A display robot's head turns on a vertical shaft, which must also let its leads through: one of 3.5 mm and three of 1.6 mm.

Heights are from the lower bearing's underside. Two 6805 ball bearings, 25 × 37 × 7 mm with inner rings 28.8 mm across, sit at 0 to 7 and 35 to 42 mm. The head's weight rests on the upper one. Below hangs a gear with a 25 mm bore, from 0 to −22.5 mm, with an M4 set screw at −9.75 mm. Above, the nodding joint has a 25.3 mm socket from 79 to 105 mm, with a 4 mm cross bolt at 91 mm.

The head weighs about 1.5 kg. The drive gives 2.2 N·m at most, through 60° each way. The bearings must not be pressed on through their balls. Four a year, indoors.

Four leads beside a 4 mm cross bolt decide the bore. At 19 mm it leaves 7.5 mm on each side of the bolt, and the wall is still 3 mm. Both mouths are chamfered 1 mm to spare the insulation.

The shaft is turned from thick 6061-T6 tube, 127.5 mm long. A 28.5 mm collar rests on the upper bearing's inner ring and stays inside that ring's 28.8 mm. Below it the journal is 24.98 mm, so bearings and gear slide on, and retaining compound fills the gap in the bearings.

A flat, 0.7 mm deep and 6 mm long, faces the gear's set screw. It gives the screw a square seat, and burrs can't jam the gear on the journal.

The cross hole is reamed to 4 mm through both walls. At 2.2 N·m each wall takes about 100 N on 4 × 3 mm: 8 MPa.

CAD program (build123d, mm):

```python
"""Neck shaft. Its origin is at the lower bearing's underside, and z points down, so the brief's heights change sign here."""

from build123d import *

BEARINGS = {"6001": (12, 28, 8, 17.1), "6805": (25, 37, 7, 28.8), "6802": (15, 24, 5, 17.9), "6704": (20, 27, 4, 22.3)}  # bore, outside, width, inner ring
SLIP = 0.012
TILT_Z = 1620
NECK_DECK = 1473
NECK_HOUSING = (44, 62, 45)
NECK_BORE = 19
SERVO = dict(near=10, far=30, width=20, top=6, bottom=43.5, tab=15.5, tab_t=2.5, ear=7, holes=[(x, y) for x in (-14, 34) for y in (-5, 5)], hole=3.3, horn=20,
             spline=6, taps=4, tap=3, pcd=14, tail=(4, 6, 5))
NECK_MODULE = 1.5
WRIST_MODULE = 1
GEAR_W = 7
GEAR_HUB = 8.5
COLLAR = (53, 38, 42)
CROSS_BOLT = 56
CROSS_D, CROSS_SEAT, CROSS_GRIP = 4, 18, 35  # the cross bolt carries the twist: its hole, reamed H7; its head's seat, from the axis; head to nut
SHOULDER_Z, ARM_X, ARM_SPLAY, UPPER_ARM = 1408, 372, 25, 288
ARM_BACK = (16, 10)
ARM_TWIST = (11, 35)
HOUSING_LIP = 3


def at(point, way=(0, 0, 1), x=None):
    """A place whose z points along way; a screw's shank points against it."""
    return Plane(origin=point, x_dir=x, z_dir=way).location


def rod(places, d, low, high, mode=Mode.ADD):
    """A round boss at each place, from low to high along its z."""
    with Locations(*[place * Pos(0, 0, (low + high) / 2) for place in places]):
        Cylinder(d / 2, high - low, mode=mode)


def drill(places, d, depth, above=0):
    rod(places, d, -depth, above, Mode.SUBTRACT)


def block(xs, ys, zs, mode=Mode.ADD, place=Location()):
    with Locations(place * Pos(sum(xs) / 2, sum(ys) / 2, sum(zs) / 2)):
        Box(abs(xs[1] - xs[0]), abs(ys[1] - ys[0]), abs(zs[1] - zs[0]), mode=mode)


def outline(points, plane=Plane.XY, inset=0, radius=0):
    with BuildSketch(plane) as sketch:
        with BuildLine():
            Polyline(*points, close=True)
        make_face()
        if inset:
            offset(amount=-inset, kind=Kind.INTERSECTION)
        if radius:
            fillet(sketch.vertices(), radius)
    return sketch.sketch


def turned(profile):
    """Revolves a profile of (radius, z) about z."""
    revolve(outline(profile, Plane.XZ), Axis.Z)


SIDES = [Rot(0, 0, 0), Rot(0, 0, 180)]


def arm_frame(side, forward):
    """On the shoulder's axis, x outward, for an arm swung so far forward."""
    return Pos(0, 0, SHOULDER_Z) * Rot(-forward, 0, 0) * SIDES[side]


ARMS = [arm_frame(side, -ARM_BACK[side]) for side in (0, 1)]
SPAR = Pos(ARM_X, 0, 0) * Rot(0, -ARM_SPLAY, 0)
CRADLES = [ARMS[0] * SPAR * Pos(0, 0, -UPPER_ARM) * Rot(0, 0, -ARM_TWIST[0]), ARMS[1] * SPAR * Pos(0, 0, -UPPER_ARM) * Rot(0, 0, 180 + ARM_TWIST[1]),
           Pos(0, 0, TILT_Z) * Rot(0, 180, 0)]
CROSS_HOLE = at((CROSS_SEAT, 0, CROSS_BOLT), (1, 0, 0), (0, 0, 1))
PAN_AXIS = at((0, 0, NECK_DECK), (0, 0, -1), (0, 1, 0))
NECK_HUB = SERVO["tab"]
NECK_SEAT = HOUSING_LIP - NECK_HOUSING[2]
NECK_END = NECK_DECK - TILT_Z + COLLAR[2]
NECK_SHAFT = [(12, NECK_END), (12.5, NECK_END + 0.5), (12.5, NECK_SEAT - 7), (14.25, NECK_SEAT - 7), (14.25, NECK_SEAT),
              (12.5 - SLIP, NECK_SEAT), (12.5 - SLIP, NECK_HUB + GEAR_W - 0.5), (12, NECK_HUB + GEAR_W)]
NECK_GEAR, WRIST_GEAR = [dict(module=m, bore=BEARINGS[b][0], nose=BEARINGS[b][3] - 0.3, step=step, hub=24 * m, length=length, screw=(step + length) / 2,
                              flat=BEARINGS[b][0] / 2 - 0.7)
                         for m, b, step, length in ((NECK_MODULE, "6805", 4, NECK_HUB), (WRIST_MODULE, "6802", 1, GEAR_HUB))]
FLAT_W, BORE_BREAK = 6, 1
NECK_CROSS = PAN_AXIS.inverse() * CRADLES[2] * CROSS_HOLE
profile = NECK_SHAFT
bore = NECK_BORE
gear = NECK_GEAR
holes = [NECK_CROSS]
d = CROSS_D
depth = CROSS_GRIP

r, low, high = bore / 2, profile[0][1], profile[-1][1]
with BuildPart() as piece:
    turned([*profile, (r + BORE_BREAK, high), (r, high - BORE_BREAK), (r, low + BORE_BREAK), (r + BORE_BREAK, low)])
    block((gear["flat"], 20), (-10, 10), (gear["screw"] - FLAT_W / 2, gear["screw"] + FLAT_W / 2), Mode.SUBTRACT)
    drill(holes, d, depth)

result = piece.part
```
